Design the tower's trailing side panel, which carries the controls. Heights are from the floor; sideways positions are from the tower's middle, plus to the rear.

- The opening is 314 mm wide and starts at 261. The lifting roof's underside is at 1,998, and falls 27° to the rear from -90 on.
- The posts' rebates are 1.5 deep. M4 threads: at -140, heights 300, 840, 985, 1,380, 1,920; at +140, heights 300, 800, 985, 1,300, 1,800.
- Stop button, 22 mm body: (105, 785).
- Lamps, 16 mm: (50, 1,050) and (50, 1,300).
- Push buttons, 19 mm: (15, 840) and (20, 570).
- Isolator, 22 mm: (15, 710), with a 3 mm anti-turn pip at (0.5, 710).
- Handle, M4 at -38 and 58, height 985. A 262 x 40 x 6 bar behind it, between the posts, stiffens this spot.

People pull the handle with up to 150 N. One per robot, 40 a year.

The rebates are 1.5 mm deep, so 1.5 mm sheet lies flush. I use aluminium 5052-H32, laser cut in one go with all its holes and then powder coated. It needs no bends: the posts hold both long edges.

The panel is 313 mm wide, which leaves a 0.5 mm seam each side. It starts at 261.5 mm and ends 2.5 mm under the roof, with the rear part of its top edge cut to the same 27°, so the roof can settle without touching it.

The control holes have 0.2 to 0.3 mm of play over their bodies. The isolator's small second hole, 3.3 mm, takes its pip, so that the switch can't turn with its knob. The fixing holes are 4.5 mm for M4.

Sheet this thin would flex under a 150 N pull. The bar behind spreads the pull across the panel, and the screws at 985 mm pass it to the posts right beside the bar's ends.

The part in FreeCAD (millimetres):

```python
"""Control panel, seen from outside. The origin is at floor level, under the tower's middle; the panel's x runs to the front, against the brief's sideways positions, and its y is the height. Where the code names y and z, they are the brief's sideways position and height."""

import math
import FreeCAD as App
import Part
from FreeCAD import Vector

HEIGHT = 2000
THIN = 1.5
CLEAR = {3: 3.4, 4: 4.5, 5: 5.5, 6: 6.6, 8: 9, 10: 11}  # ISO 273 clearance holes
DECK_Z, DECK_T = 232, 8
RAIL_H = 15
TOWER_W = 360
FLOOR_T = 6
RIDGE_Y, SLOPE, CAP_T, CAP_GAP = -90, 27, 2, 2.5  # the roof falls to the rear
POST_FACE = 23
POST_SCREW = 40
SEAM = 0.5
FRONT_SCREW_Z, REAR_SCREW_Z = (300, 840, 1380, 1920), (300, 800, 1300, 1800)
HANDLE_AT = (10, 985)
HANDLE_L = 96
LAMPS_AT, BUTTONS_AT, ISOLATOR_AT, STOP_AT = [(50, 1300), (50, 1050)], [(15, 840), (20, 570)], (15, 710), (105, 785)  # y, z
ISOLATOR_HOLE, ISOLATOR_PIP = 22, (14.5, 3)  # a pip under the bezel keeps the switch from turning: place, diameter
STOP_D = 22  # threaded body in the hole
LAMP_D = 16  # barrel's thread
BUTTON_BARREL = 19  # barrel thread, major diameter
DECK_TOP = DECK_Z + DECK_T
FLOOR_Z = DECK_TOP + RAIL_H
FLOOR_TOP = FLOOR_Z + FLOOR_T
CAP_Z = HEIGHT - CAP_T
WALL_TOP = CAP_Z - CAP_GAP


def roof(y):
    """Top of the tower's walls."""
    return WALL_TOP - max(y - RIDGE_Y, 0) * math.tan(math.radians(SLOPE))


SIDE_HOLES = [(s * (TOWER_W / 2 - POST_SCREW), z) for s, heights in ((-1, FRONT_SCREW_Z), (1, REAR_SCREW_Z)) for z in heights]
HANDLE_POSTS = [(s * (TOWER_W / 2 - POST_SCREW), HANDLE_AT[1]) for s in (-1, 1)]
HANDLE_HOLES = [(-HANDLE_AT[0] + s * HANDLE_L / 2, HANDLE_AT[1]) for s in (-1, 1)]


def circles(points, d):
    return [Part.makeCylinder(d / 2, THIN + 2, Vector(x, y, -1)) for x, y in points]


def side_outline(s):
    """s: 1 where the panel's x runs to the rear, -1 where it runs to the front."""
    half = TOWER_W / 2 - POST_FACE - SEAM
    points = [(-half, FLOOR_TOP + SEAM), (half, FLOOR_TOP + SEAM), (half, roof(half)), (RIDGE_Y, WALL_TOP), (-half, WALL_TOP)]
    corners = [Vector(s * y, z, 0) for y, z in points][::s]
    return Part.Face(Part.makePolygon(corners + corners[:1]))


panel = side_outline(-1).extrude(Vector(0, 0, THIN))

holes = circles([(-y, z) for y, z in SIDE_HOLES], CLEAR[4])
holes += circles([(-STOP_AT[0], STOP_AT[1])], STOP_D + 0.3)  # IEC 60947-5-1 panel hole
for spots, d in ((LAMPS_AT, LAMP_D), (BUTTONS_AT, BUTTON_BARREL), ([ISOLATOR_AT], ISOLATOR_HOLE)):
    holes += circles([(-y, z) for y, z in spots], d + 0.2)
holes += circles([(-ISOLATOR_AT[0] + ISOLATOR_PIP[0], ISOLATOR_AT[1])], ISOLATOR_PIP[1] + 0.3)
holes += circles(HANDLE_HOLES + HANDLE_POSTS, CLEAR[4])

result = panel.cut(holes)
Part.show(result)
```
